- This ring carries a robot link on one row of crossed rollers, under 313 N m of tilt.
- Datum: its back face, z = 0, motor side positive.
- Rollers: 46, each 7.5 × 7.3 mm, leaning 45° alternately on a 111 mm circle at z = 9.9. They are loaded through the inner ring, which is 110 mm outside and reaches z = 24.4.
- Behind lies a gear flange with a 122.98 mm spigot, 1.6 long. A 120 × 1.5 O-ring under the spigot's end needs 1.2 mm of height.
- Twelve M5 bolts pass through on a 132 mm circle, at 15° and every 30°. Their 8.5 mm heads bear on the front face.
- Four M4 × 8 screws on the same circle, at 0° and every 90°, hold the 3.6 mm flange.
- A 110 × 122 × 6 lip seal must stay below the front face.
- The link's register is 142 mm.
- Yearly need: 3,000.

Tilt puts 2 × 313/(0.0555 × 23) = 490 N along the axis on the worst roller, 690 N on its flank. That calls for a hard raceway, so the ring is 100Cr6: forged, turned, drilled, hardened and ground. Since the rollers enter elsewhere, it stays whole, and the preload doesn't depend on bolts that clamp two halves.

The raceway is a 90° groove, relieved 1.6 mm wide at its root so the wheel never has to grind a sharp corner. Between relief and bolt holes 2.25 mm is left, and between the rear recess and the holes 1.75 mm. The bore is 112 mm, 1 mm clear of the inner ring.

At the back, a 123 mm recess 2.8 deep takes the spigot and leaves the O-ring its 1.2 mm. In front, the seal's seat is 6.2 deep, so the seal lies 0.2 under the face, and a 118 mm recess below gives its lip room. The width of 23.4 mm holds recess, raceway and seal in a row. M4 threads are blind, 8 deep.

The model, in OpenSCAD:

```openscad
// Outer ring.

$fn = 96;
RING_FN = 240;  // facets around the ring

EDGE = 0.5;  // chamfers on rims, pilots and bores
SMALL_EDGE = 0.3;
STEP_R = 0.5;  // in the corners of bored steps
HOLE_EDGE = 0.2;  // chamfer on the mouths of holes
BOLT_HOLE = 5.5;  // ISO 273 clearance for the user's M5 bolts
SCREW_D = 4;
SCREW_CORE = 3.3;
SCREWS = 4;
THREAD_DEPTH = 8;  // blind threads
CORE_DEPTH = 9.5;
DRILL_POINT = 118;
CORD_STEP = 1.2;
BODY_D = 142;  // output pilot, h7
FLANGE_T = 3.6;
SPIGOT_D = 123;  // centres the flange in the outer ring
SPIGOT_L = 1.6;
OUTER_CIRCLE = 132;
OUTER_BOLTS = 12;
OUTER_BOLT_START = 180 / OUTER_BOLTS;
RACE_D = 111;
RACE_Z = 13.5;
ROLLER_D = 7.5;
RELIEF_W = 1.6;
RELIEF_DEPTH = 5.5;
OUTER_W = 23.4;
OUTER_BORE = 112;
OUTER_RACE_Z = RACE_Z - FLANGE_T;
SPIGOT_SEAT = SPIGOT_L + CORD_STEP;  // an O-ring lies on its floor, under the spigot's end
SEAL_D = 122;  // DIN 3760 seat, H8
SEAL_W = 6;
SEAT_DEPTH = SEAL_W + 0.2;  // the seal stays under the face that the M5 bolts' heads bear on
LIP_ROOM_D = 118;
LIP_ROOM = 1;
eps = 0.01;


// The rollers' square way at height z, with a relief at the root of each groove.
module race_section(z) {
    translate([RACE_D / 2, z]) {
        rotate(45) square(ROLLER_D, center = true);
        square([2 * RELIEF_DEPTH, RELIEF_W], center = true);
    }
}

// Solid to cut away for a blind hole that runs down from z = 0: chamfer, thread or bore, core and drill point.
module blind_hole(d, core, depth, core_depth) {
    rotate_extrude()
        polygon([
            [0, eps],
            [0, -core_depth - core / 2 / tan(DRILL_POINT / 2)],
            [core / 2, -core_depth],
            [core / 2, -depth],
            [d / 2, -depth],
            [d / 2, -HOLE_EDGE],
            [d / 2 + HOLE_EDGE + eps, eps]
        ]);
}

// Solid to cut away for a through hole that runs down from z = 0, with a chamfered mouth.
module bolt_hole(d, depth) {
    rotate_extrude()
        polygon([
            [0, eps],
            [0, -depth - eps],
            [d / 2, -depth - eps],
            [d / 2, -HOLE_EDGE],
            [d / 2 + HOLE_EDGE + eps, eps]
        ]);
}

bore = OUTER_BORE / 2;
rim = BODY_D / 2;
seat = SEAL_D / 2;
room = LIP_ROOM_D / 2;
step = SPIGOT_D / 2;
floor_z = OUTER_W - SEAT_DEPTH;

// Half section of the ring, with rounded corners in its bored steps.
module ring_section() {
    difference() {
        offset(r = -STEP_R, $fn = 32) offset(delta = STEP_R)
            polygon([
                [step + SMALL_EDGE, 0],
                [rim - SMALL_EDGE, 0],
                [rim, SMALL_EDGE],
                [rim, OUTER_W - EDGE],
                [rim - EDGE, OUTER_W],
                [seat + SMALL_EDGE, OUTER_W],
                [seat, OUTER_W - SMALL_EDGE],
                [seat, floor_z],
                [room, floor_z],
                [room, floor_z - LIP_ROOM],
                [bore, floor_z - LIP_ROOM],
                [bore, SPIGOT_SEAT],
                [step, SPIGOT_SEAT],
                [step, SMALL_EDGE]
            ]);
        race_section(OUTER_RACE_Z);
    }
}

difference() {
    rotate_extrude($fn = RING_FN) ring_section();
    for (i = [0 : OUTER_BOLTS - 1])
        rotate(OUTER_BOLT_START + i * 360 / OUTER_BOLTS)
            translate([OUTER_CIRCLE / 2, 0, OUTER_W])
                bolt_hole(BOLT_HOLE, OUTER_W);
    for (i = [0 : SCREWS - 1])
        rotate(i * 360 / SCREWS)
            translate([OUTER_CIRCLE / 2, 0, 0])
                rotate([180, 0, 0])
                    blind_hole(SCREW_D, SCREW_CORE, THREAD_DEPTH, CORE_DEPTH);
}
```
